- Frames a toy robot's face and holds its clear visor.
- Datum: the face drum's axis, at the robot's middle; y aft, z up.
- The drum turns behind the visor, within a radius of 13. It reaches to x ±27.5, with rounded ends.
- The stand behind has its front face at y -4.1 and is 2.4 thick, with press sockets for 2.6 mm pegs at x ±18.6, z -18.2.
- The stand's bearings for the drum's 4.4 mm journals are open in front: slots 4.7 high, from x ±27.8 to ±30.9. Something must keep the journals from coming out.
- Visor: an oblong 57.8 × 27.2, its inner face at y -13.2. It has three tabs that reach back to y -11.9: two on top at x ±5.4, 4.6 wide, and one below at x 0, 7 wide. They stand out to z 14.6 above and -14.6 below.
- A child's hands; no other load.
- 60,000 of them a year.

The visor and the drum's circle leave a narrow band, so the frame is a thin oblong ring: 60 × 29.4 mm outside, 9.9 mm deep, with walls of about 1.3 to 1.7 mm, and 1 mm round the visor's rebate. It is white ABS, stiff enough as a closed ring and good to look at.

The visor presses into a rebate 0.8 mm deep at the front edge, with 0.09 mm of squeeze across it. Three notches, cut 2.2 mm deep from the front edge and right through the wall, take its tabs.

Closing the bearings costs no extra piece. A small block at each end of the ring reaches back into the stand's slot and stops 0.1 mm short of the journal. The drum can thus be laid in from the front before the frame goes on.

Two lugs hang below the ring and carry 2.6 mm pegs, 2.9 mm long, for the stand. The ring has 1 degree of draft inside and out, and one mould half forms all of it from the front.

By themselves, the lugs would be too weak for a child's hands. A pull on the ring's top edge acts 29 mm above their roots, and two sections of 4 × 2 mm (2 × 4 × 2² / 6 = 5.3 mm³) reach ABS's 40 MPa at 5.3 × 40 / 29 = 7 N; the drum could then fall out. So the backs of the ring and lugs are solvent-cemented in the factory to the stand, which is ABS too, wherever they touch. The pegs place the frame and hold it while the cement sets. The joint covers some 130 mm², with a section modulus of about 250 mm³ at its upper ends, beside the drum's bearings. A pull of 50 N on the top edge acts 27 mm above the middle of this area and loads those ends with 50 × 27 / 250 + 50 / 130, or about 6 MPa, a seventh of ABS's 40. The journals and the small blocks before them are kept free of cement, or the drum would stick, and the visor goes in once the joint is dry. The frame doesn't come off again, so the drum is tried for free turning before it goes on.

The part in CadQuery (millimetres):

```python
"""Face frame. Built in the robot's coordinates: the drum's axis lies at y -43.3, z 63."""

import cadquery as cq

SIDES = (1, -1)  # left, right
DRAFT = 0.6
TIGHT = 0.09
PEG_D = 2.6
DRUM = (-43.3, 63)
JOURNAL_D = 4.4
BEZEL_W, BEZEL_H, BEZEL_Y, BEZEL_WALL = 60, 29.4, (-47.4, -57.3), 1.5
VISOR_TABS = [(5.4, 1, 4.6), (-5.4, 1, 4.6), (0, -1, 7)]  # x, top or bottom, width
BEZEL_PEG = (18.6, 44.8)
STAND_Y = -45


def at_y(y, x=0, z=0):
    return cq.Workplane("XZ", origin=(x, y, z))


def bezel_outline(y, inset):
    return at_y(y, z=DRUM[1]).slot2D(BEZEL_W - 2 * inset, BEZEL_H - 2 * inset)


rear, front = BEZEL_Y
depth = rear - front

frame = bezel_outline(rear, 0).extrude(depth, taper=1).faces("<Y").edges().fillet(0.5)
frame = frame.cut(bezel_outline(front, BEZEL_WALL).extrude(-depth, taper=1))
frame = frame.cut(bezel_outline(front, 1.1 + TIGHT / 2).extrude(-0.8))  # rebate for the visor

for x, up, width in VISOR_TABS:
    slot = at_y(front, x, DRUM[1] + up * BEZEL_H / 2).rect(width + 0.2, 4).extrude(-2.2, taper=DRAFT)
    frame = frame.cut(slot)

stop_y = DRUM[0] - JOURNAL_D / 2 - 0.1
lug_bottom, lug_top = BEZEL_PEG[1] - 2, DRUM[1] - BEZEL_H / 2 + 1.5
lug_outline = cq.Sketch().rect(4, lug_top - lug_bottom).vertices().fillet(0.8)

for s in SIDES:
    # shuts the bearing
    stop = at_y(rear, s * (BEZEL_W / 2 - 0.75), DRUM[1]).rect(1.1, JOURNAL_D).extrude(rear - stop_y, taper=DRAFT)
    x, z = s * BEZEL_PEG[0], BEZEL_PEG[1]
    lug = at_y(rear, x, (lug_bottom + lug_top) / 2).placeSketch(lug_outline).extrude(2, taper=DRAFT)
    # places the frame; solvent cement on the backs of ring and lugs holds it
    dowel = (
        at_y(rear, x, z)
        .circle(PEG_D / 2)
        .extrude(rear - (STAND_Y + 0.5))
        .faces(">Y")
        .edges()
        .chamfer(0.3)
    )
    frame = frame.union(stop).union(lug).union(dowel)

result = frame
```
